- Hangs two service units below the carriage of a welding gantry: a small wire feeder and a torch cleaner.
- Datum: the middle of three M10 threads in the carriage's front face, which are 100 mm apart on one level. The carriage ends 24.5 mm below them.
- Feeder, 2.5 kg: two screws, 90 mm to the left, 240 and 310 mm down. They go in from behind, through insulating bushes 11 mm in diameter.
- Cleaner, 11 kg: sits on a 60 mm square arm that is welded on 35 mm to the right and 620 mm down. Its weight acts 245 mm in front. The arm and its end plate add 2.9 kg, 160 mm in front.
- The cleaner's place must stay constant, but it can be taught.
- Spatter; indoors. 40 a year.

All three interfaces lie in one plane, so one flat plate can link them without bends: 10 mm S235, cut to outline.

A head with three 11 mm holes bolts to the carriage. From it a short leg, 80 mm wide, goes down to the feeder and a longer one to the cleaner. Both units are below the carriage's edge, which leaves the back open for the feeder's screws. The long leg is 80 mm wide at its top and about 90 mm at the arm, enough for a weld all round the 60 mm tube.

The cleaner bends the leg with 11 × 9.81 × 0.245 = 26 N m, and the arm and its end plate add 2.9 × 9.81 × 0.16 = 5 N m. At the 80 mm section these 31 N m make 23 MPa. Over the 595 mm from the carriage's edge the arm moves by about 3 mm, but this is constant and is taught in.

The outline alone can't be mounted, so the program also cuts five through holes of 11 mm: three for the carriage, at the datum and 100 mm to each side of it, and two for the feeder's bushes, 90 mm to the left, 240 and 310 mm down.

The part in FreeCAD (millimetres):

```python
"""Service hanger.

Seen from the front, x runs to the right and y up. The back lies on the carriage at z = 0.
The brief's datum, the middle M10 thread, is at x = -1470, y = 3065.
"""

import FreeCAD as App
import Part
from FreeCAD import Vector

HOLES = [
    (-1570, 3065), (-1470, 3065), (-1370, 3065),  # for the carriage's M10 threads
    (-1560, 2825), (-1560, 2755)]  # for the feeder's bushes


def flat(points):
    corners = [Vector(x, y, 0) for x, y in points]
    return Part.Face(Part.makePolygon(corners + corners[:1]))


p = flat([(-1600, 3090), (-1600, 2735), (-1520, 2735), (-1520, 3000), (-1470, 3000), (-1470, 2920), (-1425, 2900), (-1490, 2380), (-1400, 2365), (-1345, 2900), (-1330, 2920), (-1330, 3090)]).extrude(Vector(0, 0, 10))
p = p.makeFillet(8, [e for e in p.Edges if e.BoundBox.ZLength > 9])
for x, y in HOLES:
    p = p.cut(Part.makeCylinder(11 / 2, 12, Vector(x, y, -1)))

result = p
Part.show(result)
```
